- Heart of a slip clutch in a toy gearbox: passes torque from a loose gear to a square shaft and lets go at about 0.12 N m, either way.
- Datum: shaft axis, gearbox middle z = 0.
- Bearings: plain 8 mm bores in both housing halves, from 7.4 to 10 each side of the middle. The inner walls at ±7.4 take the end thrust.
- Cams on the shaft bear on the hub's ends at z = ±10.2.
- Shaft: 4 mm square, corners 0.3, pushed through at assembly.
- Gear: bore 10.1, underside at z = -5.8 with twelve V grooves, 45° flanks, 0.8 deep, out to radius 7.8.
- Spring: 12.4 outside, stands on the gear at z = -1.6, 6.5 long as fitted, 11 N.
- The spring is retained by an E-clip DIN 6799 size 8, 1 mm thick.
- 30 turns a minute, greased, one per toy, 100,000 toys.

Bearing journals, clutch teeth and clip groove all share one axis, so they are moulded as one acetal piece. It runs in plastic bores without bushes.

The journals are 7.85 mm across, for 0.15 mm of play, and end at ±10.2 mm, just outside the housing, so that the cams never rub on it. Shoulders at ±7.25 mm leave 0.15 mm of end play at each side.

A flange 15.2 mm across carries twelve V teeth 0.8 mm high. They enter the gear's grooves by 0.7 mm, and the grooves are 0.8 mm deep, so the flanks carry and not the tips. At a mean radius of 6.3 mm, 11 N and friction of 0.25 give 11 x 6.3 x 1.67 = 116 mN m.

The clip's groove starts at z = 4.9, where the fitted spring ends, and needs two slides in the mould. About 1.2 mm of wall remains between groove and square.

The square bore is parallel only over its middle 3 mm and drafted towards both ends, so that the two cores can leave it.

The part in FreeCAD (millimetres):

```python
"""Clutch hub. From the gearbox's middle: a journal at each end, a flange with the crown, and a groove for the spring's clip."""

from math import radians, sqrt, tan
import FreeCAD as App
import Part
from FreeCAD import Vector

DRAFT = 0.5
GAP = 0.1
AXLE_R = 0.3
AXLE_SLIP = 4.1
WHEEL_T = 2.5
LEVEL = 3
FIRST_LEVEL = 6.9
GEAR_PLAY = 0.15
OUTPUT_T, OUTPUT_GAP = 3, 1.2  # the gap over the output gear lets it lift off the clutch
JOURNAL_D, JOURNAL_PLAY, JOURNAL_END = 8, 0.15, 10.2
BOX_H = 9
BOX_FLOOR = 1.6
BOX_IN = BOX_H - BOX_FLOOR
HUB_D = 10
CROWN_R = 7.6
THRUST_H = 0.25
SPRING_SEAT = (13.2, 1.2)
V_COUNT, V_H, V_TOP = 12, 0.7, 0.6  # flanks of 45 degrees
CLUTCH_L = 6.5
E_CLIP = (8, 16, 1)  # DIN 6799: groove, outside, thickness


def lean(height):
    """What the draft takes from a side over that height."""
    return abs(height) * tan(radians(DRAFT))


def rod(d, z0, z1):
    return Part.makeCylinder(d / 2, z1 - z0, Vector(0, 0, z0))


def peg(d, root, tip):
    """A drafted boss, d across at its tip."""
    return Part.makeCone(d / 2 + lean(tip - root), d / 2, tip - root, Vector(0, 0, root))


GEAR_TOPS = [FIRST_LEVEL - k * LEVEL for k in (2, 1, 0)]
OUTPUT_TOP = GEAR_TOPS[0] - WHEEL_T - OUTPUT_GAP
CLUTCH_FOOT = OUTPUT_TOP + SPRING_SEAT[1]


def square_bore(land, ends):
    """A slip fit on the axle, with round corners: parallel over the land (from, to), drafted from there to each of the ends."""
    def ring(z, grow):
        half, r = AXLE_SLIP / 2 + grow, AXLE_R + GAP + grow
        c = half - r
        m = c + r * sqrt(0.5)
        edges = []
        for k in range(4):
            quarter = App.Rotation(Vector(0, 0, 1), 90 * k)
            a, b, mid, end = [quarter.multVec(Vector(x, y, z))
                              for x, y in ((half, -c), (half, c), (m, m), (c, half))]
            edges += [Part.LineSegment(a, b).toShape(), Part.Arc(b, mid, end).toShape()]
        return Part.Wire(edges)

    rows = [(z, 0) for z in land]
    for end in ends:
        start, way = (land[1], 1) if end > land[1] else (land[0], -1)
        rows += [(end - 0.3 * way, lean(end - start)), (end, lean(end - start) + 0.3)]
    return Part.makeLoft([ring(*row) for row in sorted(rows)], True, True)


def crown(high, radius):
    """The clutch's V teeth out to radius, from the output gear's underside."""
    foot = V_TOP / 2 + V_H + GAP
    x, z = HUB_D / 2 - 0.5, OUTPUT_TOP - OUTPUT_T
    profile = Part.makePolygon([
        Vector(x, -foot, z - GAP),
        Vector(x, foot, z - GAP),
        Vector(x, foot - GAP - high, z + high),
        Vector(x, high + GAP - foot, z + high),
        Vector(x, -foot, z - GAP),
    ])
    tooth = Part.Face(profile).extrude(Vector(radius - x, 0, 0))
    return [tooth.rotated(Vector(0, 0, 0), Vector(0, 0, 1), 360 * k / V_COUNT) for k in range(V_COUNT)]


shoulder, flange, groove = BOX_IN - GEAR_PLAY, OUTPUT_TOP - OUTPUT_T - GAP, CLUTCH_FOOT + CLUTCH_L

journal = rod(JOURNAL_D - JOURNAL_PLAY, -JOURNAL_END, JOURNAL_END)
journal = journal.makeChamfer(0.3, [e for e in journal.Edges if abs(e.CenterOfMass.z) > JOURNAL_END - 0.01])
hub = journal.multiFuse([
    rod(HUB_D, -shoulder, flange),
    peg(HUB_D - 2 * lean(shoulder - flange), flange, shoulder),
]).removeSplitter()

# flange and teeth are turned to the crown's radius together
wheel = rod(2 * CROWN_R + 4, THRUST_H - shoulder, flange).multiFuse(crown(V_H, CROWN_R + 1))
wheel = wheel.common(rod(2 * CROWN_R, THRUST_H - shoulder, OUTPUT_TOP))
hub = hub.fuse(wheel).removeSplitter()

clip_top = groove + E_CLIP[2] + GAP / 2
hub = hub.cut(rod(HUB_D + 1, groove, clip_top).cut(rod(E_CLIP[0], groove, clip_top)))
hub = hub.cut(square_bore((-1.5, 1.5), [-JOURNAL_END, JOURNAL_END]))

result = hub
Part.show(result)
```
